- Covers the forward infrared sensors in the bumper of a small indoor robot, and should look like one dark band.
- Datum: the bumper's vertical arc axis, and the floor at z=0; mm and degrees from straight ahead.
- Behind it: a black carrier of outside radius 127.3, to which it is fixed.
- Around it: a coloured frame, outer radius 129.5, from z 21 to 50 and to ±62°; above z 45 it leans back. The frame's opening will follow the window.
- Sensor holes in the carrier at 0° and ±54°: two at each place, 6 wide with 3.4 between them, z 28.5 to 37.
- Also to be hidden: holes 6.2 across at x ±38.5, z 28, and 4.4 square at x ±24.3, z 27.7.
- Knocks: 1.25 kg at 0.2 m/s.
- 100,000 a year.

Polycarbonate that is dark to the eye but clear to infrared hides the sensors and stands knocks. The curved strip is injection moulded.

Its size follows from what it covers. The lowest hole reaches down to z 24.9, so the lower edge is at 24.6; with 16.4 mm of height the upper edge is at 41.0. The outermost sensor hole ends near 57.5°. The window runs to 59.3° with full round ends, which are still about 14 mm high at that hole's edge, against its 8.5.

The inside lies on the carrier at radius 127.32 and the outside is at 129.45, which makes 2.13 mm of wall and sets the face 0.05 mm behind the frame, so that a flat wall rubs on the frame first. But that step is less than moulding and gluing may vary, and an edge that juts out at the window's height reaches it anyway, so the window takes scrapes too. The edges narrow inward by 2°, which lets the strip leave the mould forward and enter its opening from the front.

CAD program (CadQuery, mm):

```python
"""Window."""

import math
import cadquery as cq

HEIGHT = 60
BAND_DRAFT = 2
BUMPER_R = 129.5
BUMPER_WALL = 2.2
WINDOW_R, WINDOW_Z, WINDOW_H, WINDOW_ARC = BUMPER_R - 0.05, 32.8, 16.4, 59.3
BACKING_R = BUMPER_R - BUMPER_WALL


def window_band(inner=112, outer=138):
    """A patch of the front, to both sides by the angle WINDOW_ARC, with round ends. It narrows inward by its draft."""
    corner = WINDOW_H / 2
    start = WINDOW_ARC - math.degrees(corner / BUMPER_R)
    h0, h1 = (corner + (r - BUMPER_R) * math.tan(math.radians(BAND_DRAFT)) for r in (inner, outer))
    patch = (
        cq.Workplane("XZ")
        .polyline([(inner, WINDOW_Z - h0), (outer, WINDOW_Z - h1), (outer, WINDOW_Z + h1), (inner, WINDOW_Z + h0)])
        .close()
        .revolve(2 * start, (0, 0), (0, 1))
        .rotate((0, 0, 0), (0, 0, 1), -90 - start)
    )
    cap = (
        cq.Workplane("YZ")
        .polyline([(-outer, WINDOW_Z), (-inner, WINDOW_Z), (-inner, WINDOW_Z + h0), (-outer, WINDOW_Z + h1)])
        .close()
        .revolve(180, (-outer, WINDOW_Z), (-inner, WINDOW_Z))
        .rotate((0, 0, 0), (0, 0, 1), start)
    )
    return patch.union(cap).union(cap.mirror("YZ"))


window = (
    cq.Workplane("XY")
    .circle(WINDOW_R)
    .circle(BACKING_R + 0.02)
    .extrude(HEIGHT)
    .intersect(window_band())
)

result = window
```
